A pair of angular contact bearings sits in a 28 mm bore, with its outer rings 2 mm below the face of an aluminium block. We need the piece that clamps those rings, 1,500 a year.

All sizes are from the block's face and the bore's axis. The block has four M4 threads on a 38 mm circle at 0, 67.5, 180 and 247.5°. On the same circle, at 45, 90, 135, 225, 270 and 315°, are 6 mm holes through which a driver passes; keep them open. A spacer of 17 mm diameter turns with the shaft through the middle. A lock nut turns above it; its part 23 mm across starts 6.5 mm from the face.

The inner rings turn and must not be touched. Thrust toward this piece reaches 3.1 kN. Some dust gets about inside the housing, and the bearings should be shielded from it.

The part must bear on the rings, not on the block. Its spigot is 2.5 mm long in a 2 mm recess, so the flange stands 0.5 mm off the face and the screws always clamp the rings, even on a narrow pair.

It is round, so I turn it from free-cutting steel, with spigot, its face and the bore in one chucking. The holes are drilled in a jig, and the piece is blackened.

The spigot is 27.95 mm to enter the bore. A recess 24 mm wide and 1 mm deep in its end keeps it off the inner ring. The 18 mm bore leaves 0.5 mm round the spacer, a narrow gap that hinders dust.

The flange is 48 mm across and 4.5 mm thick. It ends 5 mm from the face, 1.5 mm short of the lock nut's wide part. Each M4 screw sees 775 N at full thrust.

CAD program (build123d, mm):

```python
"""Bearing retainer. The flange's underside lies on z = 0, 0.5 mm off the block's face; Z points away from the block."""

import math
from build123d import *

CLEARANCE = {3: 3.4, 4: 4.5, 5: 5.5, 6: 6.6}  # ISO 273 medium
BREAK = 0.3  # chamfer on edges and mouths
LEAD_IN = 0.5  # chamfer on seats and spigots
DRILL_POINT = 118
FLANGE_CIRCLE = 38
FLANGE_ANGLES = (45, 90, 135, 225, 270, 315)
FIXED_BEARING = (12, 28, 8)  # 7001, a matched pair, face to face
FIXED_LENGTH, FIXED_LIP, FIXED_LIP_D = 23, 5, 24
KEY_HOLE = 6  # for the driver, through block and retainer; FLANGE_CIRCLE and FLANGE_ANGLES place these holes
RETAINER_D, RETAINER, RETAINER_CIRCLE = 48, 4.5, 38
RETAINER_ANGLES = (0, 67.5, 180, 247.5)  # between the key holes
RETAINER_GAP = 0.5  # under its flange, so that the spigot bears on the narrowest pair of rings too
RECESS = 1  # keeps the retainer off the inner ring
SPACER_D = 17
PAIR = 2 * FIXED_BEARING[2]
SPIGOT = FIXED_LENGTH - FIXED_LIP - PAIR + RETAINER_GAP
SPIGOT_D = FIXED_BEARING[1] - 0.05
RETAINER_BORE = SPACER_D + 1  # a gap seal round the spacer


def bolt_circle(d, angles, height, z):
    return [(d / 2 * math.cos(math.radians(a)), height + d / 2 * math.sin(math.radians(a)), z) for a in angles]


def flange_screws(height, z):
    return bolt_circle(FLANGE_CIRCLE, FLANGE_ANGLES, height, z)


def retainer_screws(height, z):
    return bolt_circle(RETAINER_CIRCLE, RETAINER_ANGLES, height, z)


def turned(profile):
    """A half section (radius, z) on the XZ plane, to be revolved about Z."""
    with BuildSketch(Plane.XZ) as half:
        with BuildLine():
            Polyline(profile, close=True)
        make_face()
    return half.sketch


def holes(places, outward, *steps, mouth=BREAK, exit_mouth=0, blind=False):
    """Cuts stepped holes in the piece being built. steps: (diameter, depth), from the mouth inward."""
    wall, top = [(steps[0][0] / 2 + mouth, 0)] if mouth else [], mouth
    for d, depth in steps:
        wall += [(d / 2, -top), (d / 2, -depth)]
        top = depth
    r = wall[-1][0]
    if exit_mouth:
        wall[-1:] = [(r, exit_mouth - top), (r + exit_mouth, -top)]
    tip = top + (r / math.tan(math.radians(DRILL_POINT / 2)) if blind else 0)
    with BuildPart() as drill:
        revolve(turned([(0, 0), *wall, (0, -tip)]), Axis.Z)
    with Locations([Plane(place, z_dir=outward) for place in places]):
        add(drill.part, mode=Mode.SUBTRACT)


MOTORWARD = (0, 0, 1)
FARWARD = (0, 0, -1)

with BuildPart() as retainer:
    with BuildSketch():
        Circle(RETAINER_D / 2)
    extrude(amount=RETAINER)
    chamfer(retainer.edges(), BREAK)
    with BuildSketch():
        Circle(SPIGOT_D / 2)
    extrude(amount=-SPIGOT)
    chamfer(retainer.edges().sort_by(Axis.Z)[0], LEAD_IN)
    holes([(0, 0, -SPIGOT)], FARWARD, (FIXED_LIP_D, RECESS), (RETAINER_BORE, SPIGOT + RETAINER), mouth=0)
    holes(retainer_screws(0, RETAINER), MOTORWARD, (CLEARANCE[4], RETAINER), mouth=0)
    holes(flange_screws(0, RETAINER), MOTORWARD, (KEY_HOLE, RETAINER), mouth=0)

result = retainer.part
```
